The forks of our stacker are most heavily stressed at the heel. Add something under each fork's top that lowers the pull there. Two per truck, 600 a year.

Datum: the heel, and the top surface of the fork. The fork is a channel 185 wide and 60 deep in 6 mm plate, open below. Two bars, 20 wide and 60 deep, run along under its top, 128 apart. The heel is joined to an upright plate that is solid down to 11 below datum between the bars.

The load is 6.9 kN per fork, acting 600 from the heel. When the fork is fully lowered, a fixed leg lies between the bars with its top 15 below datum. It must never be touched. The fork sees several hundred thousand full loads.

Material helps most close to the surface that is pulled, so I double the fork's top with a flat strap of S355, laser-cut and welded to both bars and to the heel plate.

It is 128 wide and fills the space between the bars. Thickness is 5: its underside then lies 11 below datum, so its whole edge faces the upright plate, and 4 remains to the leg. A thicker strap would hang below the plate it is welded to and use up that gap.

With a square edge, the strap couldn't be welded right through at the heel. The fork's top lies above it and its underside is flush with the plate's lower edge, so neither side takes a fillet, and a seam from below would reach only about half of the 5. The strap pulls 22 kN there, and the unwelded half could start a crack under repeated loads. So the lower edge at the heel has a bevel of 4 x 45 degrees, ground on after laser-cutting. It leaves 1 at the top for the seam from below to melt through. The weld is ground flush below, which keeps the 4 to the leg; the figures that follow count on that weld.

The heel moment is 4.1 kNm. The strap raises the fork's second moment of area from 1.74 to 1.92 million mm4, and the nominal stress in the top falls from 63 to 52 MPa.

It ends 250 out. There the moment is down to 2.4 kNm and the unstrapped fork carries 37 MPa, so the strap's end weld sits in a calmer place than the heel.

The model, in CadQuery:

```python
"""Heel strap. Doubles the fork's top between the two bars (ribs).

The heel lies on y = 0 and the fork points to -y. z = 0 is the strap's underside, 11 below the fork's top surface.
"""

import cadquery as cq

RIB_X = 64
STRAP_T = 5
STRAP_L = 250
STRAP_BEVEL = 4  # weld groove at the heel, open below

strap = (
    cq.Workplane("XY")
    .center(0, -STRAP_L / 2)
    .rect(2 * RIB_X, STRAP_L)
    .extrude(STRAP_T)
    .faces("<Z")
    .edges(">Y")
    .chamfer(STRAP_BEVEL)
)

result = strap
```
